A small camera has to tilt by hand in a plastic bracket and stay where it is put. This part fits between the two. Origin where the tilt axis crosses the camera's centreline; x along the axis, y forward, z up.

The camera is 20 mm square with 3.5 mm corner radii. It keeps that section back from y 3; further forward it tapers. Each side has an M2 thread on the axis. The bracket's cheeks are 26 mm apart inside. Its roof is 12.6 mm above the axis and its floor 16.1 mm below. Shoulder screws, 3 mm in diameter, pass through the cheeks and tighten on the camera's sides. Spring washers under their heads press the cheeks inward with 60 N each.

Tilt runs from level to 30 degrees up. Camera and part together weigh about 27 g and see 5 g in landings. Outdoor use, 400 a year.

The part is a frame round the camera with a rubbing pad at each side. It carries the washers' 60 N all the time, so it is milled from 6061-T6, which doesn't creep under that load.

The opening is 20.1 mm, 0.05 mm of play on each side, with the camera's own corner radius. The outside is 23 mm square, which leaves walls of 1.45 mm. The depth is 6 mm, centred on the axis, so the front edge ends where the camera begins to taper.

At the sides, pads 6 mm high bring the width to 26 mm and fill the space between the cheeks. The 60 N then presses on about 22 mm², some 2.7 MPa, which a plastic cheek can bear. Cross holes of 3.1 mm take the 3 mm screws.

When tilted, the top edge swings at √(11.5² + 3²) = 11.9 mm from the axis and passes the roof by 0.7 mm.

The part in CadQuery (millimetres):

```python
"""Camera bezel, drawn lying on its back: here z points forward and y up."""

import cadquery as cq

CAMERA_W = 20
CAMERA_CORNER = 3.5
BEZEL_W, BEZEL_R, BEZEL_DEPTH, BEZEL_PLAY, BEZEL_PAD, BEZEL_PAD_H = 23, 3, 6, 0.05, 26, 6
PIVOT_HOLE = 3.1


def bezel_body():
    side, pad, pad_top = BEZEL_W / 2, BEZEL_PAD / 2, BEZEL_PAD_H / 2
    # one quarter of the outline, mirrored to the other three
    return (
        cq.Workplane("XY")
        .lineTo(pad, 0)
        .lineTo(pad, pad_top - 0.5)
        .tangentArcPoint((pad - 0.5, pad_top), relative=False)
        .tangentArcPoint((side, pad_top + 1), relative=False)
        .lineTo(side, side - BEZEL_R)
        .tangentArcPoint((side - BEZEL_R, side), relative=False)
        .lineTo(0, side)
        .close()
        .extrude(BEZEL_DEPTH / 2, both=True)
        .mirror("YZ", union=True)
        .mirror("XZ", union=True)
    )


def bezel_opening():
    return (
        cq.Workplane("XY")
        .box(CAMERA_W + 2 * BEZEL_PLAY, CAMERA_W + 2 * BEZEL_PLAY, BEZEL_DEPTH)
        .edges("|Z")
        .fillet(CAMERA_CORNER)
    )


pivot = cq.Workplane("YZ").circle(PIVOT_HOLE / 2).extrude(BEZEL_PAD, both=True)

result = bezel_body().cut(bezel_opening()).cut(pivot)
```
